Under a kiln car, a toothed bar slides back and forth over 1,440 mm at 0.1 m/s, driven from above by a pinion. We need something beneath the bar that keeps it up in mesh. Take the top of the steel bed plate as datum: the pinion's axis is 110 mm above it, and the bar's flat underside 10 mm. The bar is 50 mm wide, and the bed runs 130 mm to each side of the pinion along the bar.

The drive pushes with up to 8 kN through teeth of 20 degrees pressure angle. Grease is allowed, and dust is certain. We build six machines a year, with one in each.

Teeth at 20 degrees press the bar down with 8 kN × tan 20° = 2.9 kN, right under the pinion. That is where the support belongs.

At 0.1 m/s and with few strokes an hour, a greased steel slide is enough; a roller wouldn't fit in 10 mm. The pad is a plain S355 plate, 50 × 160 × 10 mm. Its thickness fills the space between bed and bar, and its width matches the bar. At 160 mm long it spreads the force to 2.9 kN/8,000 mm² = 0.36 MPa, and it ends 50 mm inside the bed's edges, which leaves room for welding.

It is laser-cut and welded down, without holes or screws that could stand in the bar's way. The price is that a worn pad has to be ground off.

CAD program (CadQuery, mm):

```python
"""Rack pad."""

import cadquery as cq


def pitch_radius(module, teeth):
    return module * teeth / 2


SLEEPER_T = 15
HAUL_MOTOR_HEIGHT = 110
HAUL_RACK_MODULE = 5
HAUL_RACK_FACE = 50
HAUL_RACK_HEIGHT = 60
HAUL_PINION_TEETH = 18
HAUL_RACK_Z = (
    SLEEPER_T
    + HAUL_MOTOR_HEIGHT
    - pitch_radius(HAUL_RACK_MODULE, HAUL_PINION_TEETH)
    + HAUL_RACK_MODULE
    - HAUL_RACK_HEIGHT / 2
)
RACK_PAD = (HAUL_RACK_FACE, 160, HAUL_RACK_Z - HAUL_RACK_HEIGHT / 2 - SLEEPER_T)  # greased; holds the rack up to its pinion


result = cq.Workplane("XY").box(*RACK_PAD)
```
